Left side frame of a 454 g combat robot; four yearly. Millimetres: x rearward from the front axle, z up from the floor, y outward from the inner face. Drum shaft (-18.8, 35.1): an 11 bush from y -3 to 2.3 brings 1.33 kN; behind it a hidden 14 AF nut, 3.2 high. Axles (-0.15 and 86.15, 20.6), ±0.4: 12 flanges seat at y 6.3, 5.98 pilots end at 4.9, M3 inserts behind. Gearmotor (43, 15.1): 6 pilot, M2 at ±5.5; its pulley, radius 12.1, from y 3, drives the front and the rear wheel by a belt each. Bulkhead M3 at (6.5, 7), (15.5, 17), (11, 32), first two on 7 tenons; rear wall M3 at (80, 12.1), (80, 29.1), 2 thick tenons at x 85.5. Floor plate: z 1.1 to 2.6 behind x 12.9. Lid: 10° down from (18.5, 50.8). Lock pin at (-10.1, 63.6). Front wheel starts at y 8.3.

The rail must be light, yet carry 1.33 kN from the shaft. At four a year I print it in PA12 powder, which allows a hollow section without tooling. It is 7 mm thick, which leaves 1.3 mm to the front wheel.

Ahead of x 19 it is a closed box with skins of 1.4 and 1 mm, 1.2 mm ribs and eight holes that let the powder out. Behind that it has open pockets. A 3 mm boss lengthens the bush's seat to 5.3 mm, so the nylon sees 1,330 / (11 × 5.3) = 23 MPa. A 3 mm strut leads that force down to the foot.

The nut slides in from the nose, under 1.2 mm of skin, so the outer face stays closed. A channel 28 mm wide and 4.5 mm deep takes the rear belt and clears the pulley's face by 0.5 mm. The axle seats are slotted for belt setting. The motor's seat is open below, so the motor drops out. The second bulkhead mortise is slotted toward the first, so the two don't fight.

CAD program (FreeCAD, mm):

```python
"""Left rail."""

import FreeCAD as App
import Part
from FreeCAD import Vector
from math import atan2, cos, degrees, radians, sin, sqrt, tan

WHEELBASE = 86
TYRE_R = 20.6
REAR = (WHEELBASE, TYRE_R)
DRIVE = (WHEELBASE / 2, 15.1)
DRUM = (-18.8, 35.1)
BELT_L, BELT_PITCH, TEETH = 159, 3, 24  # S3M
BELT_SPAN = (BELT_L - TEETH * BELT_PITCH) / 2
AXLES = [(DRIVE[0] + k * sqrt(BELT_SPAN**2 - (TYRE_R - DRIVE[1]) ** 2), TYRE_R) for k in (-1, 1)]
HALF = 36  # centre line to a rail's inner face
RAIL_T = 7
GROUND = 1.1
SHEET_T = 1.5
FLOOR = GROUND + SHEET_T
TAIL_R = TYRE_R - FLOOR  # the tail touches deck and floor
FRONT_X = -31.3
NOSE_R = 16.4
EAR = (-10.1, 63.6)
EAR_R = 4.7
EAR_HOLE = 3.8
EAR_FRONT_ANGLE = 50
EAR_BACK_ANGLE = 30
DECK_ANGLE = 10
STEP_X = 18.5
STEP_H = 1.6
PLATE_X = 12.9
CHANNEL_W, CHANNEL_RUNOUT = 28, (36.5, 58)
CHANNEL_DEPTH = 4.5
AXLE_BOSS_D = 13
TENON_L = 2
PLAY = 0.15  # a side, between printed pieces
GRIP = 0.04  # by which a seat in plastic is smaller than what is pressed in
FRONT_RAIL_SCREWS, UPPER_SCREW = [(6.5, 7), (15.5, 17)], (11, 32)  # behind the front wheel
REAR_RAIL_SCREWS = [(80, TYRE_R + k * 8.5) for k in (-1, 1)]  # behind the rear wheel
OUTER_SKIN, INNER_SKIN, RAIL_RIM, RIB_W, STRUT_W = 1.4, 1, 1.6, 1.2, 3
BOX_END, POCKET_END = 19, 78  # ahead of the first a rail is a closed box, behind it an open pocket
POWDER_HOLES = [(-25, 13, 4), (-10, 9, 6), (-11, 20, 4), (-21, 48, 4), (-4, 53, 6), (12, 46, 6), (15.3, 7, 4), (10, 24, 4)]  # x, z, d
SHAFT_BOSS_R, SHAFT_BOSS_L = 9.5, 3
BOSS_D = 8.4
TENON_D = 7
WALL_X = (84.5, 86.5)
WALL_TENONS = [(WALL_X, (FLOOR, 5.5)), (WALL_X, (34.5, 37))]
PILOT_D, PILOT_L = 6, 1.5
FACE_PITCH = 11
SHAFT_D = 4
STACK_Y = 39
AXLE_FLANGE_Z = (3.3, 4.8)
AXLE_PILOT_Z = 1.9
AXLE_BORE = 3.8
AXLE_SLIDE = (AXLE_BORE - 3) / 2  # each way, to set a belt
JOURNAL_D = 5.98
AXLE_INSERT_FLANGE = (5.7, 0.6)
SHAFT_SEAT_Y = 38.3  # where head and nut bear on the rails
SHAFT_NUT = (14, 3.2)  # flats, height
BUSH_D = 11
BUSH_SEAT = SHAFT_SEAT_Y - HALF + SHAFT_BOSS_L
CLEAR = {2: 2.4, 3: 3.4, 4: 4.5}
CSK_HEAD = 2.24  # ISO 10642: head over thread
FACE_SCREWS = [(DRIVE[0] + k * FACE_PITCH / 2, DRIVE[1]) for k in (-1, 1)]
OUTWARD, INWARD = Vector(0, -1, 0), Vector(0, 1, 0)


def polar(centre, r, angle):
    return centre[0] + r * cos(radians(angle)), centre[1] + r * sin(radians(angle))


def slope(a, b):
    return degrees(atan2(b[1] - a[1], b[0] - a[0]))


def deck_z(x, below=0):
    """Height of the sloping deck, or of a plane that lies so far below it."""
    return TYRE_R + (TAIL_R - below) / cos(radians(DECK_ANGLE)) + (WHEELBASE - x) * tan(radians(DECK_ANGLE))


def across(at, out=0):
    """A point on a cross axis, `out` from the rail's inner face."""
    return Vector(at[0], -out, at[1])


def block(xs, ys, zs):
    """A box between two x, two y and two z."""
    return Part.makeBox(abs(xs[1] - xs[0]), abs(ys[1] - ys[0]), abs(zs[1] - zs[0]), Vector(min(xs), min(ys), min(zs)))


def outline(points):
    return Part.Face(Part.makePolygon(points + points[:1]))


def arc(a, b, c):
    return Part.Arc(across(a), across(b), across(c)).toShape()


def lines(*points):
    return Part.makePolygon([across(p) for p in points]).Edges


def disc(at, r):
    return Part.Face(Part.Wire(Part.makeCircle(r, across(at), OUTWARD)))


def prism(face, start, length):
    """A profile from the inner face's plane, extruded outward from `start`."""
    return face.translated(OUTWARD * start).extrude(OUTWARD * length)


def pin(at, d, start, length):
    """A cylinder that runs outward from `start`."""
    return Part.makeCylinder(d / 2, length, across(at, start), OUTWARD)


def countersink(r, head_r, depth, base, direction):
    """A hole with a 90 degree countersink, and room for the head above it."""
    hole = Part.makeCylinder(r, depth, base, direction)
    cone = Part.makeCone(head_r, 0, head_r, base, direction)
    above = Part.makeCylinder(head_r, depth, base, direction * -1)
    return hole.multiFuse([cone, above])


def countersunk(d, at, out):
    return countersink(CLEAR[d] / 2, CSK_HEAD * d / 2, RAIL_T, across(at, out), INWARD)


def bar(a, b, wide):
    """A round-ended strip between two points of a profile."""
    r, angle = wide / 2, slope(a, b)
    a_left, a_right = polar(a, r, angle + 90), polar(a, r, angle - 90)
    b_left, b_right = polar(b, r, angle + 90), polar(b, r, angle - 90)
    edges = [arc(a_left, polar(a, r, angle + 180), a_right)]
    edges += lines(a_right, b_right)
    edges += [arc(b_right, polar(b, r, angle), b_left)]
    edges += lines(b_left, a_left)
    return Part.Face(Part.Wire(edges))


def rail_outline():
    nose_foot = (FRONT_X, DRUM[1] - sqrt(NOSE_R**2 - (FRONT_X - DRUM[0]) ** 2))
    front, back, deck = 90 + EAR_FRONT_ANGLE, 90 - EAR_BACK_ANGLE, 90 - DECK_ANGLE
    step = (STEP_X, deck_z(STEP_X))
    edges = lines((WHEELBASE, FLOOR), (PLATE_X, FLOOR), (PLATE_X, GROUND), (FRONT_X, GROUND), nose_foot)
    edges += [arc(nose_foot, polar(DRUM, NOSE_R, 180), polar(DRUM, NOSE_R, front))]
    edges += lines(polar(DRUM, NOSE_R, front), polar(EAR, EAR_R, front))
    edges += [arc(polar(EAR, EAR_R, front), polar(EAR, EAR_R, 90), polar(EAR, EAR_R, back))]
    edges += lines(polar(EAR, EAR_R, back), polar(step, STEP_H, deck), step, polar(REAR, TAIL_R, deck))
    edges += [arc(polar(REAR, TAIL_R, deck), polar(REAR, TAIL_R, 0), (WHEELBASE, FLOOR))]
    return Part.Face(Part.Wire(edges))


def rail_rooms(xs):
    """What is hollow in a rail between two x: all but rim, bosses and ribs. A strut under the shaft leads a hit into the floor.."""
    low, high = FRONT_RAIL_SCREWS
    top = EAR[1] + EAR_R
    rooms = rail_outline().makeOffset2D(-RAIL_RIM, join=2)
    rooms = rooms.common(outline([across(p) for p in ((xs[0], 0), (xs[1], 0), (xs[1], top), (xs[0], top))]))
    solid = []
    for a, b, wide in [(DRUM, (DRUM[0] - NOSE_R, DRUM[1]), 2 * SHAFT_BOSS_R), (DRUM, (DRUM[0], GROUND), STRUT_W), (low, (PLATE_X, GROUND), STRUT_W), (DRIVE, REAR, CHANNEL_W + 2 * RIB_W)]:
        solid.append(bar(a, b, wide))
    for a, b in [(DRUM, EAR), (DRUM, UPPER_SCREW), (AXLES[0], low), (AXLES[0], UPPER_SCREW), (low, high), (high, UPPER_SCREW), (DRIVE, (DRIVE[0], EAR[1]))]:
        solid.append(bar(a, b, RIB_W))
    for places, d in (([AXLES[0]], AXLE_BOSS_D), ([low, high], BOSS_D), ([UPPER_SCREW, EAR], TENON_D)):
        for at in places:
            solid.append(disc(at, d / 2 + RIB_W))
    for face in solid:
        rooms = rooms.cut(face)
    return [room for room in rooms.Faces if room.Area > BOSS_D * RAIL_RIM]


def rail():
    """What both rails share, drawn as the left one. The inner face lies at y = 0, and outward is -Y: the brief's y with its sign turned."""
    part = prism(rail_outline(), 0, RAIL_T)
    part = part.cut(pin(EAR, EAR_HOLE, 0, RAIL_T))
    # Rooms between the skins with their powder holes, and the open pockets
    for xs, start in (((FRONT_X, BOX_END), INNER_SKIN), ((BOX_END + RIB_W, POCKET_END), 0)):
        for room in rail_rooms(xs):
            part = part.cut(prism(room, start, RAIL_T - OUTER_SKIN - start))
    for x, z, d in POWDER_HOLES:
        part = part.cut(pin((x, z), d, 0, INNER_SKIN))
    # Channel for the rear belt, with a boss for the rear axle
    start = RAIL_T - CHANNEL_DEPTH
    channel = prism(bar(DRIVE, REAR, CHANNEL_W), start, CHANNEL_DEPTH)
    channel = channel.cut(pin(AXLES[1], AXLE_BOSS_D, start, CHANNEL_DEPTH))
    part = part.cut(channel)
    part = part.cut(block(CHANNEL_RUNOUT, (-RAIL_T, -start), (FLOOR, FLOOR + 1)))  # it runs out bluntly at the lower edge
    # Seats for the axles' flanges, slots for their pilots, and their inserts from behind
    flange_depth = HALF + RAIL_T - STACK_Y - AXLE_FLANGE_Z[0]
    for at in AXLES:
        part = part.cut(pin(at, AXLE_BOSS_D + 2 * PLAY, RAIL_T - flange_depth, flange_depth))
        slot = bar((at[0] - AXLE_SLIDE, at[1]), (at[0] + AXLE_SLIDE, at[1]), JOURNAL_D + 2 * PLAY)
        part = part.cut(prism(slot, STACK_Y - HALF + AXLE_PILOT_Z - 0.2, RAIL_T))
        part = part.cut(pin(at, 4, 0, RAIL_T))
        part = part.cut(pin(at, AXLE_INSERT_FLANGE[0] + 2 * PLAY, 0, AXLE_INSERT_FLANGE[1]))
    # Boss and seat for the drum shaft's bush
    boss = Part.makeCone(SHAFT_BOSS_R + 1, SHAFT_BOSS_R - 1, SHAFT_BOSS_L, across(DRUM), INWARD)
    part = part.fuse(boss).removeSplitter()
    part = part.cut(pin(DRUM, BUSH_D - GRIP, -SHAFT_BOSS_L, BUSH_SEAT))
    # Seat for the gearmotor's pilot, open below so that the motor drops out; behind the pulley
    wide, narrow, deep = PILOT_D / 2 + PLAY, SHAFT_D / 2 + 0.3, PILOT_L - 0.2
    part = part.cut(countersink(narrow, wide, RAIL_T, across(DRIVE, deep), OUTWARD))
    half = [(wide, 0), (wide, -deep), (narrow, narrow - wide - deep), (narrow, -RAIL_T)]
    slot = outline([Vector(DRIVE[0] + x, y, DRIVE[1]) for x, y in half + [(-x, y) for x, y in half[::-1]]])
    part = part.cut(slot.extrude(Vector(0, 0, -DRIVE[1])))
    # Screws that wheels and pulley cover
    for at in (*FRONT_RAIL_SCREWS, UPPER_SCREW):
        part = part.cut(countersunk(3, at, RAIL_T))
    for at in REAR_RAIL_SCREWS:
        part = part.cut(countersunk(3, at, RAIL_T - CHANNEL_DEPTH))
    for at in FACE_SCREWS:
        part = part.cut(countersunk(2, at, RAIL_T - CHANNEL_DEPTH))
    # Mortises for the bulkhead, the second one slotted toward the first, and for the rear wall
    low, high = FRONT_RAIL_SCREWS
    part = part.cut(pin(low, TENON_D + 2 * PLAY, 0, TENON_L))
    angle = slope(low, high)
    slot = bar(polar(high, -2 * PLAY, angle), polar(high, 2 * PLAY, angle), TENON_D + 2 * PLAY)
    part = part.cut(prism(slot, 0, TENON_L))
    for xs, zs in WALL_TENONS:
        part = part.cut(block((xs[0] - PLAY, xs[1] + PLAY), (0, -TENON_L - 2 * PLAY), (zs[0] - PLAY, zs[1] + PLAY)))
    return part.removeSplitter()


part = rail()
# The shaft's nut slides in from the nose, under the outer skin
flats = SHAFT_NUT[0] / 2 + PLAY
corners = [polar(DRUM, flats / cos(radians(30)), angle) for angle in (-60, 0, 60)]
mouth_x = DRUM[0] - NOSE_R - 1
corners += [(mouth_x, DRUM[1] + flats), (mouth_x, DRUM[1] - flats)]
nut_slot = outline([across(p) for p in corners])
part = part.cut(prism(nut_slot, SHAFT_SEAT_Y - HALF, SHAFT_NUT[1] + 2 * PLAY))

result = part.removeSplitter()
Part.show(result)
```
